A bee smoker's wire guard has to be tied to the bracket that carries the bellows, so that neither rattles. This part does it at the lower of two levels, 45 mm above the ground. The datum is the can's axis, with x towards the bellows.

- Guard: ten upright wires of 2.6 mm, centres at radius 58 mm, every 30° from 15 to 135 degrees each side of the front. They are welded to this part and sink in by 0.2 mm.
- Bracket: two cheeks of 0.61 mm stainless, which open outward at 20° to x. Each has a 3.5 mm hole at x = 55.8, y = ±23.1 mm. The bracket is put on after the guard.
- An air inlet, 21 mm across at most, is centred below at y = 0, 22.5 mm above the ground. Keep clear of it.
- The smoker's 12 N may hang on one side alone.
- Rain and heat from a 250 °C can.
- 30,000 a year.

The hoop can be its own fastener: its ends go through the bracket's holes and are bent over inside, so there are no clips or screws to shake loose. That asks for a wire that bends cold and stays bent. Mild steel of 2.6 mm does, matches the uprights for welding, and passes the 3.5 mm holes.

The ring's centre radius is 60.4 mm, from 58 + 2.6 − 0.2. The holes lie on the same circle, and the wire crosses the cheeks nearly square.

It is bent, welded and plated with its ends still straight. Once the bracket is on, they are pulled tight and turned down by 62°, with the bend of 4.5 mm radius lying in the hole, so the wire hooks over its edge. About 9 mm of straight end remains. It stops about 17 mm to the side of the inlet's centre and above its top. With 12 N hanging on one end, the wire is bent most where the last upright is welded on. That is 45° from x and the hole is 22.5° from it, so the lever is 60.4 × sin 22.5° = 23.1 mm, and 12 × 23.1 / 1.73 gives about 160 MPa. Mild steel yields at about 235 MPa, so it holds.

The model, in CadQuery:

```python
"""Lower tie hoop, drawn upside down: its ends rise here, but point down in place.

The origin is on the can's axis, 45 mm above the ground.
"""

from math import cos, radians, sin, tan
import cadquery as cq

WIRE, WIRE_END = 2.6, 0.3  # guard; its cut ends are chamfered
CAGE_R = 58
HOOP_R = CAGE_R + WIRE - 0.2  # the wires sink into each other as they are welded
WIRE_BEND = 4.5
HOOP_LEAD = 2
TIE_ARC = 308.7
TIE_BEND = 62
LOWER_TAIL = 9


def tie_end(side, tail):
    """Points along one end: hoop end, start and end of the bend, tip."""
    a = radians(180 - TIE_ARC / 2)
    end = cq.Vector(HOOP_R * cos(a), side * HOOP_R * sin(a), 0)
    way = cq.Vector(sin(a), -side * cos(a), 0)
    setback = WIRE_BEND * tan(radians(TIE_BEND / 2))
    knee = end + way * (HOOP_LEAD + setback)
    rise = way * cos(radians(TIE_BEND)) + cq.Vector(0, 0, sin(radians(TIE_BEND)))
    return end, end + way * HOOP_LEAD, knee + rise * setback, knee + rise * (tail + WIRE)


def tie_hoop_line(tail):
    """A hoop whose ends pass through the bracket and are bent over."""
    end0, low0, high0, tip0 = tie_end(1, tail)
    end1, low1, high1, tip1 = tie_end(-1, tail)
    return cq.Wire.assembleEdges(
        [
            cq.Edge.makeLine(tip0, high0),
            cq.Edge.makeTangentArc(high0, high0 - tip0, low0),
            cq.Edge.makeLine(low0, end0),
            cq.Edge.makeThreePointArc(end0, cq.Vector(-HOOP_R, 0, 0), end1),
            cq.Edge.makeLine(end1, low1),
            cq.Edge.makeTangentArc(low1, low1 - end1, high1),
            cq.Edge.makeLine(high1, tip1),
        ]
    )


line = tie_hoop_line(LOWER_TAIL)
_, _, high, tip = tie_end(1, LOWER_TAIL)

rod = (
    cq.Workplane(cq.Plane(origin=tip, normal=high - tip))
    .circle(WIRE / 2)
    .sweep(line)
    .faces("%PLANE")
    .edges()
    .chamfer(WIRE_END)
)

result = rod
```
